- A lever that stands on a wooden control surface and takes the servo's pushrod.
- Datum: the surface's hinge line; y aft, z out of the surface.
- The rod's ball joint sits 25 mm out, at y = 2. An M3 screw goes through the ball and into this part, and a lock nut may go behind.
- The surface is a solid cedar wedge: its faces are 6.6 mm from the hinge plane at y = 12 and close in by 0.135 mm per mm aft. Use what depth you need, but leave 4 mm of wood at the far face.
- Push and pull: 120 N along y, 4.5 mm to one side of the part. That is the servo's 2.4 N m on full packs, at its 20 mm arm.
- The surface swings up to 25° each way.
- Outdoors, painted surroundings.
- Six to an aircraft, so 360 a year.

The rod's 120 N acts about 20 mm above the wood, so the root sees 2.4 N m. In 3.04 mm plate with a 20 mm foot that is 2,400 / 203 = 12 MPa. The rod also pulls 4.5 mm to one side, and that 0.54 N m puts some 40 MPa into the plate at its 9 mm head; 6061-T6 yields at about 240. The metal is hardly worked; the glue is the part to watch.

So the foot goes deep. It runs from y = 12 to 32 and follows the slope of the wedge's far face, which gives about 9 mm of depth in front and 3.5 at the rear, and still leaves the 4 mm of wood. Both sides together offer about 240 mm² of bond. The bending and the push put roughly 4 MPa of shear into it, which epoxy bears. The cedar beside it is the weaker side: it shears at about 6 MPa, which leaves half as much again in hand.

From the foot the outline leans forward to a round head 9 mm across, because the ball stands 10 mm ahead of the foot. The head is tapped M3, so the screw is held in the plate and the lock nut only secures it.

It is laser-cut 6061-T6, drilled and tapped in a jig and anodised black.

The part in CadQuery (millimetres):

```python
"""Horn. The plate is drawn flat: x runs aft from the hinge line, y out of the surface, and z along the hinge from the plate's middle.
Only horn_slot_frame keeps the surface's own axes, y aft and z out."""

import math
import cadquery as cq

FLAP_SLOPE = 0.135
HORN_BALL = (2, 25)
HORN_T = 3.04
HORN_TANG = (12, 32, -1)
BALL_HALF = 3
BALL_R = 9 / 2
TAP_D = 3


def point(at, x=0, y=0, z=0):
    return (at * cq.Location((x, y, z))).toTuple()[0]


FLAP_WEDGE = math.degrees(math.atan(FLAP_SLOPE))


def horn_slot_frame():
    """The floor of the horn's slot, which lies parallel to the surface's far face."""
    origin = (BALL_HALF + HORN_T / 2, sum(HORN_TANG[:2]) / 2, HORN_TANG[2])
    return cq.Location(origin, (1, 0, 0), FLAP_WEDGE)


def tangent_point(p, side):
    """Where the line from p touches the round about the ball hole."""
    dx, dy = p[0] - HORN_BALL[0], p[1] - HORN_BALL[1]
    a = math.atan2(dy, dx) + side * math.acos(BALL_R / math.hypot(dx, dy))
    return (HORN_BALL[0] + BALL_R * math.cos(a), HORN_BALL[1] + BALL_R * math.sin(a))


start, end, _ = HORN_TANG
foot = [point(horn_slot_frame(), 0, s * (end - start) / 2, 0.1)[1:] for s in (-1, 1)]
head = [point(horn_slot_frame(), 0, s * (end - start) / 2, h)[1:] for s, h in ((1, 6), (-1, 11.5))]

result = (
    cq.Workplane("XY")
    .moveTo(*foot[0])
    .lineTo(*foot[1])
    .lineTo(*head[0])
    .lineTo(*tangent_point(head[0], 1))
    .threePointArc((HORN_BALL[0] - BALL_R, HORN_BALL[1]), tangent_point(head[1], -1))
    .lineTo(*head[1])
    .close()
    .moveTo(*HORN_BALL)
    .circle(TAP_D / 2)
    .extrude(HORN_T / 2, both=True)
)
```
